- Joins an upright motor to the gear pump below it, and hangs in a tank lid. 300 a year; only a few thousand euros of tooling for the whole product.
- Datum: shaft axis at the motor face.
- Motor: 65 kg, rim 350, spigot 250 x 5, four M16 on 300 at 45°.
- Pump face 143 below: pilot 36.5, flange 90 x 116 centred at y -15.7, M8 screws from below at x ±35.75, y 32.4 and -63.8.
- Lid: hole 244, 2 mm gasket on top, M10 nuts beneath on 300 at 0, 90, 180 and 270°. The tank's long walls, 340 apart outside, should take the weight.
- Oil stands 112 below the lid's top. Shaft-seal leakage must run back to it.
- Inside turns a coupling 86 across; its lower hub, 50 across, starts 7 above the pump face.
- Torque between motor and pump: 56 Nm at worst.

Both machine faces belong on one part, so that the lid's flatness cannot disturb the shafts' alignment. At 300 a year with little tooling money I sand cast it in A356, with 3° draft, and turn the faces, rim, neck, recess and pilot bore.

The 350 rim reaches past the tank's long walls and sets the motor's weight on them. It is 30 thick, which with the gasket holds the pump face 111 below the lid's top, just clear of the cold oil. Eight pockets, 20 deep, lie between its bolts and avoid a heavy ring of metal. The M10 heads sink into 12 deep counterbores, so the motor sits flat.

A 243 neck centres the housing in the lid. Below it a cone with walls of about 8 leads to the floor, which is 16 thick at the pump's seat. The pilot bore is 5 long, then opens to 60 to clear the 50 hub. Leakage first fills this relief, 11 deep, and the hub's end turns in it; what runs over drains through two 10 holes in the floor. A 12 hole near the top vents into the tank.

The part in build123d (millimetres):

```python
"""Bell housing."""

from math import cos, radians, sin
from build123d import *

M8 = (8, 1.25)
M16 = (16, 2)
CLEAR = {3: 3.4, 4: 4.5, 5: 5.5, 6: 6.6, 8: 9, 10: 11, 16: 18.5}
LEAD_IN = 0.5
FLANGE_D, FLANGE_PCD, SPIGOT_D, SPIGOT_H = 350, 300, 250, 5
BELL_RIM_T = 30
BELL_L, BELL_TOP_D, BELL_END_D, BELL_FLOOR_D, BELL_HOLE_D = 143, 230, 180, 168, 244
BELL_NECK_D, BELL_NECK_L, BELL_RECESS, BELL_MOUTH_D = BELL_HOLE_D - 1, 7, SPIGOT_H + 1, 231
PILOT_SEAT_L, BELL_DRAIN_D, BELL_DRAINS = 5, 10, [(s * 65, 0) for s in (-1, 1)]
BELL_FLOOR_T, BELL_PAD_H, BELL_PAD_MARGIN, BELL_RELIEF_D, BELL_FILLET, BELL_DRAFT = 16, 4, 1, 60, 4, 3
RIM_POCKET_W, RIM_POCKET_DEPTH, RIM_POCKET_ARC, RIM_POCKETS = 32, 20, 22, 8
BELL_CBORE_D, BELL_CBORE_DEPTH, BELL_VENT_D, BELL_VENT_DROP = 18, 12, 12, 52
PILOT_D = 36.5
MOUNT_W = 71.5
MOUNT_L = 96.2
MOUNT_NEAR = 32.4
GEAR_CENTRES = 31.4
PUMP_FLANGE_W = 90
PUMP_FLANGE_L = 116
PUMP_CORNER_R = 10
PUMP_MID_Y = -GEAR_CENTRES / 2
PUMP_MOUNTS = [(s * MOUNT_W / 2, y) for s in (-1, 1) for y in (MOUNT_NEAR, MOUNT_NEAR - MOUNT_L)]
UP = (Align.CENTER, Align.CENTER, Align.MIN)
CUT = Mode.SUBTRACT
PX = (1, 0, 0)
PY = (0, 1, 0)
PZ = (0, 0, 1)
NZ = (0, 0, -1)


def facing(at, way, x=None):
    """A place whose z points along way."""
    return Location(Plane(at, x_dir=x or (PY if way[0] else PX), z_dir=way))


def polar(r, angle):
    return r * cos(radians(angle)), r * sin(radians(angle))


def circle_of(d, count, start=0):
    return [polar(d / 2, start + 360 * k / count) for k in range(count)]


MOTOR_BOLTS = circle_of(FLANGE_PCD, 4, 45)
BELL_SCREWS = circle_of(FLANGE_PCD, 4)


def rod(d, z0, z1, mode=Mode.ADD):
    with Locations((0, 0, min(z0, z1))):
        Cylinder(d / 2, abs(z1 - z0), align=UP, mode=mode)


def bore(d, z0, z1):
    rod(d, z0, z1, CUT)


def circles_at(part, z, d=None):
    """The round edges at a height, or only that of diameter d."""
    return [e for e in part.edges().filter_by(GeomType.CIRCLE) if abs(e.arc_center.Z - z) < 1e-3 and (d is None or abs(2 * e.radius - d) < 1e-3)]


def half_section(*points, round_at=(), radius=0):
    """The (r, z) outline of a turned shape, with the corners round_at rounded."""
    with BuildSketch(Plane.XZ) as section:
        Polygon(*points, align=None)
        if round_at:
            fillet([section.vertices().sort_by_distance(points[k])[0] for k in round_at], radius)
    return section.sketch


def rounded(w, h, r, z=0, y=0):
    with BuildSketch(Plane.XY.offset(z)) as outline:
        with Locations((0, y)):
            RectangleRounded(w, h, r)
    return outline.sketch


def bell_section():
    """Rim, neck, cone and floor. The neck centres the housing in the lid."""
    neck, under, floor = -BELL_RIM_T - BELL_NECK_L, BELL_PAD_H - BELL_L, BELL_FLOOR_T - BELL_L
    return half_section(
        (0, under), (BELL_END_D / 2, under), (BELL_TOP_D / 2, neck), (BELL_NECK_D / 2, neck), (BELL_NECK_D / 2, -BELL_RIM_T),
        (FLANGE_D / 2, -BELL_RIM_T), (FLANGE_D / 2, 0), (SPIGOT_D / 2, 0), (SPIGOT_D / 2, -BELL_RECESS), (BELL_MOUTH_D / 2, -BELL_RECESS),
        (BELL_FLOOR_D / 2, floor), (0, floor), round_at=(1, 2, 10), radius=BELL_FILLET)


def pump_pad():
    margin = 2 * BELL_PAD_MARGIN
    return rounded(PUMP_FLANGE_W + margin, PUMP_FLANGE_L + margin, PUMP_CORNER_R + BELL_PAD_MARGIN, BELL_PAD_H - BELL_L, PUMP_MID_Y)


def rim_pocket():
    """The rim is cored out between its bolts, down to the thickness of the wall."""
    with BuildPart(mode=Mode.PRIVATE) as p:
        with BuildSketch(Plane.XY.offset(-RIM_POCKET_DEPTH)):
            SlotArc(Edge.make_circle(FLANGE_PCD / 2, start_angle=-RIM_POCKET_ARC / 2, end_angle=RIM_POCKET_ARC / 2), RIM_POCKET_W)
        extrude(amount=BELL_RIM_T, dir=PZ, taper=-BELL_DRAFT)
        fillet(p.edges().group_by(Axis.Z)[0], BELL_FILLET)
    return p.part


def bell_casting(pad_h):
    with BuildPart(mode=Mode.PRIVATE) as p:
        revolve(bell_section(), Axis.Z)
        extrude(pump_pad(), pad_h, dir=NZ, taper=BELL_DRAFT)
        under = p.faces().filter_by(Plane.XY).sort_by(Axis.Z)[1]
        fillet(under.inner_wires()[0].edges(), BELL_FILLET / 2)
    return p.part


floor = BELL_FLOOR_T - BELL_L
with BuildPart() as p:
    add(bell_casting(BELL_PAD_H))
    bore(PILOT_D, -BELL_L, floor)  # group 2 pump mount
    bore(BELL_RELIEF_D, PILOT_SEAT_L - BELL_L, floor)
    chamfer(circles_at(p, 0) + circles_at(p, -BELL_RIM_T, FLANGE_D) + circles_at(p, -BELL_L, PILOT_D), LEAD_IN)
    with PolarLocations(0, RIM_POCKETS, 180 / RIM_POCKETS):
        add(rim_pocket(), mode=CUT)
    with Locations(*PUMP_MOUNTS):
        bore(M8[0], -BELL_L, floor)
    with Locations(*MOTOR_BOLTS):  # FF300 flange
        bore(M16[0], -BELL_RIM_T, 0)
    with Locations(*BELL_SCREWS):
        CounterBoreHole(CLEAR[10] / 2, BELL_CBORE_D / 2, BELL_CBORE_DEPTH, BELL_RIM_T)
    with Locations(facing((0, 0, -BELL_VENT_DROP), PX)):  # vents into the tank, above the oil
        bore(BELL_VENT_D, 0, BELL_TOP_D / 2)
    with Locations(*BELL_DRAINS):  # what passes the shaft seal or the vent runs back into the tank
        bore(BELL_DRAIN_D, -BELL_L, floor)

result = p.part
```
